- Visible cover for the left rear corner of an indoor robot. Datum: the point where the outer side and tail faces would meet; u forward, v inward, z from the floor.
- Reaches to a side panel at u 260 and a fork slot at v 170. The deck's underside is at z 166; floor clearance is 25.
- The steel behind it lies 3 mm inside the outer faces, with M5 threads at u 242 and v 157.5, each at z 60 and 130.
- That steel leaves room for lamp, scanner and switch: the side plate is only z 132 high behind u 196 and z 60 behind u 105, and is open round the switch from z 82 to 114. Across the tail only a post, v 145 to 170 and notched for the lamp, rises above z 30.
- Lamp bar, 12 mm thick, z 147 to 159, from u 185 round to v 162; it needs a seat.
- Scanner view: z 66 to 88, from u 95 round to v 138.
- Stop switch: 22.3 mm hole at u 147, z 98; it gets struck by hand.
- Contact edge along the bottom, with its cable at v 95, z 37.
- 1,000 a year.

A rounded corner with two long windows, a lamp seat and a switch hole would take several sheet parts. One ABS moulding does it all, and 1,000 a year carries the tool.

- The wall is 3 mm, which fills the space to the steel, and turns the corner on a 25 mm radius.
- The lamp and scanner windows weaken the corner. Two ribs along the lamp window, 12.8 mm apart at their feet, form the lamp's seat; two more at z 96 and 128 stiffen the band above the scanner.
- Ribs are 6 mm deep and 1.8 thick at the root, 60% of the wall, to limit sink marks outside. They and the window edges have 2° of draft.
- Screw holes are 8 mm, for steel sleeves that take the clamping force, since ABS would creep under it.
- The top stops 0.5 mm below the deck.

The part in CadQuery (millimetres):

```python
"""Rear housing left.

The origin is on the floor under the middle of the deck, with X forward and Y to the left.
The brief's datum is at x = -650, y = 460, so u = x + 650 and v = 460 - y.
"""

import math
import cadquery as cq

DECK_Z, DECK_T, SEAM = 170, 4, 0.5
TAIL_X, HALF_W = -650, 460
SLOT_OUT = 290
REAR_R = 25
PANEL_X = -390
SKIRT_Z = 27
HOUSING_T = 3
HOUSING_RIB = (6, 1.8)
HOUSING_RIB_Z = (96, 128)
LIMITER_D = 8
LIGHT_Z = (147, 159)
LIGHT_REAR_X = -465
LIGHT_END_Y = (320, SLOT_OUT + 8)
SCAN_Z, SCAN_REAR_X, SCAN_END_Y = (66, 88), -555, 322
STOP_AT = (-503, 98)
STOP_HOLE = 22.3
FRAME_Z = DECK_Z - DECK_T
TAIL_POST_W = 25
CORNER_SCREW_X, CORNER_SCREW_Y, CORNER_SCREW_Z = -408, SLOT_OUT + TAIL_POST_W / 2, (60, 130)
EDGE_LEAD_Z = 37
REAR_EDGE_LEAD = (365, EDGE_LEAD_Z)
DRAFT = math.tan(math.radians(2))


def swept(x, y, *corners):
    """A section, given as (distance outward, z), laid round the rear corner from x on the side to y on the tail."""
    path = (
        cq.Workplane("XY")
        .moveTo(x, HALF_W)
        .lineTo(TAIL_X + REAR_R, HALF_W)
        .tangentArcPoint((-REAR_R, -REAR_R))
        .lineTo(TAIL_X, y)
    )
    return cq.Workplane("YZ", origin=(x, HALF_W, 0)).polyline(corners).close().sweep(path)


def moulded_wall(x, y, z):
    draft = HOUSING_T * DRAFT
    return swept(x, y, (0, z[0]), (-HOUSING_T, z[0] + draft), (-HOUSING_T, z[1] - draft), (0, z[1]))


def corner_wall():
    """Two ribs are the light guide's seat, two more stiffen the corner."""
    depth, root = HOUSING_RIB
    ribs = [
        (LIGHT_REAR_X, LIGHT_Z[0] - 0.3 - root / 2),
        (LIGHT_REAR_X, LIGHT_Z[1] + 0.5 + root / 2),
        *[(SCAN_REAR_X, z) for z in HOUSING_RIB_Z],
    ]
    foot, crest, tip = -HOUSING_T, -HOUSING_T - depth, root - 2 * depth * DRAFT
    wall = moulded_wall(PANEL_X - SEAM, SLOT_OUT, (SKIRT_Z, FRAME_Z - SEAM))
    for x, z in ribs:
        wall = wall.union(
            swept(
                x,
                LIGHT_END_Y[0],
                (foot, z - root / 2),
                (crest, z - tip / 2),
                (crest, z + tip / 2),
                (foot, z + root / 2),
            )
        )
    return wall


light_window = moulded_wall(LIGHT_REAR_X + 0.3, LIGHT_END_Y[1] - 0.3, (LIGHT_Z[0] - 0.1, LIGHT_Z[1] + 0.3))
scan_window = moulded_wall(SCAN_REAR_X, SCAN_END_Y, SCAN_Z)

# The round holes, from the side and from the tail
side_holes = (
    cq.Workplane("XZ", origin=(0, HALF_W, 0))
    .pushPoints([(CORNER_SCREW_X, z) for z in CORNER_SCREW_Z])
    .circle(LIMITER_D / 2)
    .pushPoints([STOP_AT])
    .circle(STOP_HOLE / 2)
    .extrude(HOUSING_T)
)
tail_holes = (
    cq.Workplane("YZ", origin=(TAIL_X, 0, 0))
    .pushPoints([(CORNER_SCREW_Y, z) for z in CORNER_SCREW_Z])
    .circle(LIMITER_D / 2)
    .pushPoints([REAR_EDGE_LEAD])
    .circle(7 / 2)
    .extrude(HOUSING_T)
)

result = corner_wall().cut(light_window).cut(scan_window).cut(side_holes).cut(tail_holes)
```
